A floor-mounted rail track ends in two open box tubes joined by a cross tube. This part shields that end face from knocks at floor level.

- The end face is flat and upright. Each open tube is 100 mm wide and spans 105 to 285 mm above the floor; their outer faces are 290 mm either side of the track's centre line.
- The cross tube between them has three M8 threads in its 8 mm wall, at 165 mm above the floor: one on the centre line and one 140 mm to each side.
- Cover the full width of both tubes, from their lower edge to at least 200 mm above the floor. Stay below 290 mm, where vehicles overhang.
- It must come off with hand tools.
- Indoors, with welding dust; no working load beyond kicks and trolleys.
- 24 a year.

The job is a flat shield that can be unscrewed, so one plate does it: S235, laser-cut, then drilled in a jig.

Its length is 580 mm, to reach the outer faces of both tubes. It is 120 mm high and centred on the threads at 165, so it covers from 105 to 225 above the floor. The top 60 mm of the tube openings stays open, which the brief allows.

The screws sit within 140 mm of the middle, so each end stands out 150 mm beyond the last one. Plate 10 mm thick backs onto the tube ends there and takes a trolley's bump without folding. Three 9 mm clearance holes give the M8 screws half a millimetre all round for error in the welded frame. The corners are rounded to 10 mm, because they are at shin height.

CAD program (FreeCAD, mm):

```python
"""End plate, drawn lying flat: X runs across the track, Y is up, and Z points out from the end face.

The origin is the middle screw's axis at the end face, on the track's centre line and 165 above the floor.
"""

import FreeCAD as App
import Part
from FreeCAD import Vector

CLEAR = {4: 4.5, 5: 5.5, 6: 6.6, 8: 9, 10: 11, 12: 14, 16: 18, 24: 26}
BEAM_Y = 240
BEAM_W = 100
BEAM_OUT = BEAM_Y + BEAM_W / 2
END_PLATE = (2 * BEAM_OUT, 120, 10)
END_SCREWS = (-140, 0, 140)


def plate(length, width, t, corner, d=0, holes=()):
    p = Part.makeBox(length, width, t, Vector(-length / 2, -width / 2, 0))
    upright = [e for e in p.Edges if abs(e.CenterOfMass.z - t / 2) < 1e-6]
    p = p.makeFillet(corner, upright)
    for x, y in holes:
        p = p.cut(Part.makeCylinder(d / 2, t + 2, Vector(x, y, -1)))
    return p


result = plate(*END_PLATE, 10, CLEAR[8], [(x, 0) for x in END_SCREWS])
Part.show(result)
```
